- This plate closes a camera drone's body and carries a 2 kg camera on six soft dampers, on which it rings at about 50 Hz.
- Datum: body centre, y to the tail, mm.
- Dampers at (±35.8, −74.5), (±69.2, −19.5), (±56, 33): a 20 disc on top, an 18 washer below, and between them a neck 15 across and 2.5 long.
- Supports below, with M3 threads: (±24.5, ±47.5), (±44.7, −92.5), (±13, −92.5). Side walls at x ±32 to ±33.5, y within ±26, have 2.7 pegs at (±33, ±20).
- Hung below: a receiver, M2 at (0, −67), (0, −87), (±12, −79); aerial brackets, 2.2 screws at (±38.5, −60 and −43).
- Aerial nuts, 9 across, lean outward at 45° through the plate's level near (±53, −48).
- Worst load: 59 N down in a hard landing, shared by the dampers.
- Outdoors, −10 to 40 °C; 300 a year.

Four of the six dampers lie well outside the supports, so this plate needs wide ears. Each ear is rounded at 12.5 mm about its damper, which leaves 4.9 mm of material round the 15.2 mm hole and a full seat for the 20 mm disc.

I rout it from woven carbon laminate, with its fibres along and across the body. It is 2.5 mm thick, which the dampers' necks fill. The middle dampers sit furthest out, 36 mm beyond the side walls. Taken as a strip 25 mm wide, such an ear in phenolic laminate, with a modulus of 10 GPa, would sag 9.8 × 35.7³ / (3 × 10,000 × 32.6) = 0.46 mm. That is too much, even under a soft mount. For 50 Hz each damper has 2 × (2π × 50)² / 6 = 33,000 N/m, or 33 N/mm, but that ear would have only 9.8 / 0.46 = 21 N/mm, so the camera would bounce more on the plate than on its dampers. In carbon, at about 50 GPa, the ear sags 0.09 mm and is three times as stiff as its damper.

The edge steps in to x = 45.5 mm beside the aerials, which clears their leaning nuts. Two prongs run forward to the outer nose supports, and a middle tongue carries the receiver and the inner pair. There is one window in the middle. All holes go straight through, so one face-up set-up does. Carbon dust is harmful and conducts, so it is drawn off at the cutter.

The part in build123d (millimetres):

```python
"""Top plate."""

import math
from build123d import *

PLATE = 2.5  # thickness; woven carbon laminate, fibres along x and y
M2_FREE = 2.4
M3_FREE = 3.3
TAPPING_FREE = 2.5
PEG_HOLE = 3
POST_AT = (44.7, -92.5)
BAY_STANDOFF = (24.5, 47.5)
CHEEK_X, CHEEK_T = 10, 6
CHEEK_TOP_Y = -92.5
CHEEK_SCREW_X = CHEEK_X + CHEEK_T / 2
DAMPERS = [(35.8, -74.5), (69.2, -19.5), (56, 33)]
EAR_R = 12.5
SIDE_X = 57
TOP_NOSE = [(8.5, -93.5, 1.5), (11, -96.4, 1.5), (18, -96.4, 3), (18, -89, 3), (19, -86, 3), (19, -61, 2)]
TOP_POST_EAR = [(40.9, -87, 2), (40.9, -96.4, 3.7)]
TOP_NOTCH = [(48.3, -61, 2), (45.5, -57, 2), (45.5, -44, 2), (48.3, -40, 2)]  # clears the antenna
TOP_WAIST_X = 37
TOP_TAIL = [(28.5, 42, 3), (28.5, 51.5, 3.5), (13, 51.5, 1.5), (9, 42, 2)]
TOP_WINDOW = [(0, -26), (12, -14), (12, 2)]
DAMPER_NECK = 15
RECEIVER_SCREWS = [(0, -67), (0, -87), (12, -79), (-12, -79)]
BRACKET_SCREWS = [(38.5, -60), (38.5, -43)]
SIDE_COVER_PEG = (33, 20)


def corner(a, b, c, radius):
    """Start, middle and end of the arc that rounds the corner at b."""
    u, v = (a - b).normalized(), (c - b).normalized()
    half = math.radians(u.get_angle(v)) / 2
    run = radius / math.tan(half)
    return b + u * run, b + (u + v).normalized() * (radius / math.sin(half) - radius), b + v * run


def outline(points, radius=0):
    """A sketch through corners (x, y) or (x, y, own radius)."""
    at = [Vector(p[0], p[1]) for p in points]
    radii = [p[2] if len(p) > 2 else radius for p in points]
    arcs = [corner(at[i - 1], at[i], at[(i + 1) % len(at)], r) if r else (at[i],) * 3 for i, r in enumerate(radii)]
    with BuildSketch() as shape:
        with BuildLine():
            for arc, following, r in zip(arcs, arcs[1:] + arcs[:1], radii):
                if r:
                    ThreePointArc(*arc)
                if (following[0] - arc[2]).length > 1e-6:
                    Line(arc[2], following[0])
        make_face()
    return shape.sketch


def whole(half):
    """A left half, completed by its mirror image."""
    return [*half, *((-p[0], *p[1:]) for p in reversed(half) if p[0])]


def pairs(*points):
    return [(side * x, y) for x, y in points for side in (1, -1)]


def fours(x, y):
    return pairs((x, -y), (x, y))


def ears(end_x):
    """The middle and rear damper ears; the edge runs on at 45 degrees to end_x."""
    (mx, my), (rx, ry) = DAMPERS[1:]
    reach = EAR_R * math.sqrt(2)
    return [(mx + EAR_R, my - EAR_R, EAR_R), (mx + EAR_R, my + EAR_R, EAR_R), (SIDE_X, my + EAR_R, 1.5), (SIDE_X, ry - reach + SIDE_X - rx, 3),
            (rx + reach, ry, EAR_R), (rx, ry + reach, EAR_R), (end_x, ry + reach - rx + end_x, 3)]


x, y = DAMPERS[0]
prong = [(x - EAR_R, TOP_NOSE[-1][1], 2), (x - EAR_R, y - EAR_R, EAR_R), *TOP_POST_EAR, (x + EAR_R, TOP_POST_EAR[1][1], 3.6), *TOP_NOTCH, (x + EAR_R, DAMPERS[1][1] - EAR_R, 2)]
with BuildPart() as plate:
    with BuildSketch():
        add(outline(whole([*TOP_NOSE, *prong, *ears(TOP_WAIST_X), *TOP_TAIL])))
        add(outline(whole(TOP_WINDOW), 2), mode=Mode.SUBTRACT)
    extrude(amount=PLATE)
    with Locations(pairs(*DAMPERS)):
        Hole(DAMPER_NECK / 2 + 0.1)
    with Locations(fours(*BAY_STANDOFF) + pairs(POST_AT, (CHEEK_SCREW_X, CHEEK_TOP_Y))):
        Hole(M3_FREE / 2)
    with Locations(fours(*SIDE_COVER_PEG)):
        Hole(PEG_HOLE / 2)
    with Locations(pairs(*BRACKET_SCREWS)):
        Hole(TAPPING_FREE / 2)
    with Locations(RECEIVER_SCREWS):
        Hole(M2_FREE / 2)

result = plate.part
```
